- Holds the bearings of a vertical elbow joint in a welded steel head.
- Datum: the plane 3 mm under the brake disc, z = 0, measured downwards.
- Two taper roller bearings, 110 mm outside. Their cups are located at z = 38.75 and z = 141.25 and are loaded towards each other.
- A shaft seal of 110 × 12 mm closes each end, the lower one flush at z = 180.
- Two 10 mm ribs with 125.2 mm holes carry the part, at z = 14 to 24 and z = 121 to 131.
- The head's side plates are 154 mm apart.
- Bending through the joint: 4.0 kN m, about 28 kN on each bearing.
- Grease must be renewable through an M6 nipple.
- 60 a year.

The joint needs two true seats in a part that will be welded into ribs. Weldable S355 hollow bar suits this, turned to 125 mm outside and 180 mm long.

From each end a 109.96 mm seat runs 38.75 mm deep and takes both cup and seal, so one diameter serves for the two. Between the seats the bore is 100 mm, which leaves a 5 mm shoulder behind each cup. The wall there is 12.5 mm. Even if it carried the whole 4.0 kN m alone, it would see about 35 MPa.

One rib is welded round the upper seat, where the wall is only 7.5 mm, and the heat will distort it. So both seats are ground after welding, in one holding, which also brings them into line. The grease nipple's thread enters at mid-length, through the thick wall, and feeds the room between the bearings.

CAD program (build123d, mm):

```python
"""Elbow housing."""

from collections import namedtuple
from build123d import *

PITCH = {5: 0.8, 6: 1, 8: 1.25, 10: 1.5, 12: 1.75, 16: 2, 20: 2.5}
Taper = namedtuple("Taper", "bore od width cone cup roller count angle lean apex slant")  # ISO 355
B30212 = Taper(60, 110, 23.75, 22, 19, 11.8, 19, 14.931, 13.126, -170.172, 187.151)
Swivel = namedtuple("Swivel", "bearing land seal length od way bore neck flange hub_d hub_t spigot pitch nut_d nut_h waist")
ELBOW = Swivel(B30212, 90, 12, 180, 125, 100, 25, 9, 18, 160, 24, 80, 2, 80, 11, 125)
NIPPLE_TAP = 14
CUT = Mode.SUBTRACT
X = Vector(1, 0, 0)


def half_section(*corners):
    """A face beside the z axis through (diameter, z) corners; a third number is the chamfer there."""
    spots, points = [Vector(c[0] / 2, 0, c[1]) for c in corners], []
    for k, (corner, spot) in enumerate(zip(corners, spots)):
        beside = (spots[k - 1], spots[(k + 1) % len(spots)])
        points += [spot + (other - spot).normalized() * corner[2] for other in beside] if len(corner) > 2 else [spot]
    return Face(Wire.make_polygon(points))


def peg(d, length, at, way, mode=Mode.ADD):
    add(Solid.make_cylinder(d / 2, length, Plane(at, z_dir=way)), mode=mode)


def drilled(d, depth, at, way):
    peg(d, depth, at, way, CUT)


def tap_drill(d, pitch=None):
    core = d - (pitch or PITCH[d])
    return round(core + 0.01, 1) if core <= 13 else round(core * 2) / 2


def cone_z(s):
    return s.seal + 3


def cup_z(s):
    return cone_z(s) + s.bearing.width


def seat_d(s):
    return s.bearing.od - 0.04  # P7


def seats(s):
    """A housing's bore, from its far end back to z = 0."""
    seat = seat_d(s)
    return (seat, s.length, 1), (seat, s.length - cup_z(s)), (s.way, s.length - cup_z(s)), (s.way, cup_z(s)), (seat, cup_z(s)), (seat, 0, 1)


def grease_way(s):
    """Through the wall between the bearings, for an M6 nipple"""
    mouth, wall = (s.waist / 2, 0, s.length / 2), (s.waist - s.way) / 2
    drilled(6, min(wall + 1, NIPPLE_TAP), mouth, -X)
    drilled(tap_drill(6), wall + 1, mouth, -X)


with BuildPart() as housing:
    revolve(half_section((ELBOW.od, 0, 1), (ELBOW.od, ELBOW.length, 1), *seats(ELBOW)))
    grease_way(ELBOW)

result = housing.part
```
